- Guards two recessed sockets against a tool or board edge that slides in from the front.
- It stands on a block just under a deck opening and reaches up through it. Datum: the opening's middle, on the block's top face; y to the rear, mm.
- The block is 61 wide and 10 thick, with M3 threads at x ±15, y -39.5.
- The opening's front edge is at y -47 and its sides at x ±31.5, with 3.5 corner radii.
- The deck's surface is 13 up. The taller socket is 11 high, and its front is at y -28.
- A circuit board passes over at 33 up, with parts that hang 6 below it.
- Worst load: a 100 N knock towards the rear.
- Bare hands reach in here; 10 a year.

A sliding edge must ride over the sockets, so the bar has to stand above both deck and connectors. At 14 mm high it is 1 mm over the deck and 3 mm over the taller socket, and still well under the board's parts.

It is milled from 6061, since a knock would chip a plastic edge sooner. It is 61 mm wide and 13 deep, which leaves 1 mm to the opening's front and sides and 5 mm to the socket. The 3.5 mm corner radii follow the opening's and leave no sharp upright corners.

The top has a 1.5 mm chamfer at 45° all round. Against a square top, an edge that slides along the deck butts on the 1 mm step instead of riding over it, and bare hands meet a sharp edge. The chamfer starts 0.5 mm below the deck's surface and leaves 2 mm of flat beside the counterbores.

Two M3 screws go down through it. Their heads sit in counterbores 4 mm deep, 1 mm below the top, so nothing catches on them. That leaves 10 mm under the heads, and a 16 mm screw reaches 6 mm into the block. A 100 N knock at the top adds about 110 N to each screw.

The model, in FreeCAD:

```python
"""Window bar. Its origin is the middle of its underside, which sits at y -39.5 from the opening's middle."""

import FreeCAD as App
import Part
from FreeCAD import Vector

CLEAR = {3: 3.4, 4: 4.5, 5: 5.5, 6: 6.6}
COUNTERBORE = {3: 6, 4: 8}


def pair(x, y, middle=0):
    """Two points, left and right of a middle line."""
    return [(middle - x, y), (middle + x, y)]


WINDOW_R = 3.5
UNIT_W = 61
WINDOW_BAR_W = 13
WINDOW_BAR_H = 14
WINDOW_BAR_WEB = 10
WINDOW_BAR_CHAMFER = 1.5  # starts 0.5 below the deck's surface, so a sliding edge rides up it
WINDOW_BAR_FIXINGS = pair(15, 0)


def counterbored(shape, z, points, d, depth, clear=CLEAR):
    down = Vector(0, 0, -1)
    for x, y in points:
        top = Vector(x, y, z)
        shape = shape.cut(Part.makeCylinder(COUNTERBORE[d] / 2, depth, top, down))
        shape = shape.cut(Part.makeCylinder(clear[d] / 2, z + 1, top, down))
    return shape


bar = Part.makeBox(UNIT_W, WINDOW_BAR_W, WINDOW_BAR_H, Vector(-UNIT_W / 2, -WINDOW_BAR_W / 2, 0))
bar = bar.makeFillet(WINDOW_R, [e for e in bar.Edges if e.BoundBox.ZLength > WINDOW_BAR_H / 2])
bar = bar.makeChamfer(WINDOW_BAR_CHAMFER, [e for e in bar.Edges if e.CenterOfMass.z > WINDOW_BAR_H - 0.01])
bar = counterbored(bar, WINDOW_BAR_H, WINDOW_BAR_FIXINGS, 3, WINDOW_BAR_H - WINDOW_BAR_WEB)

result = bar
Part.show(result)
```
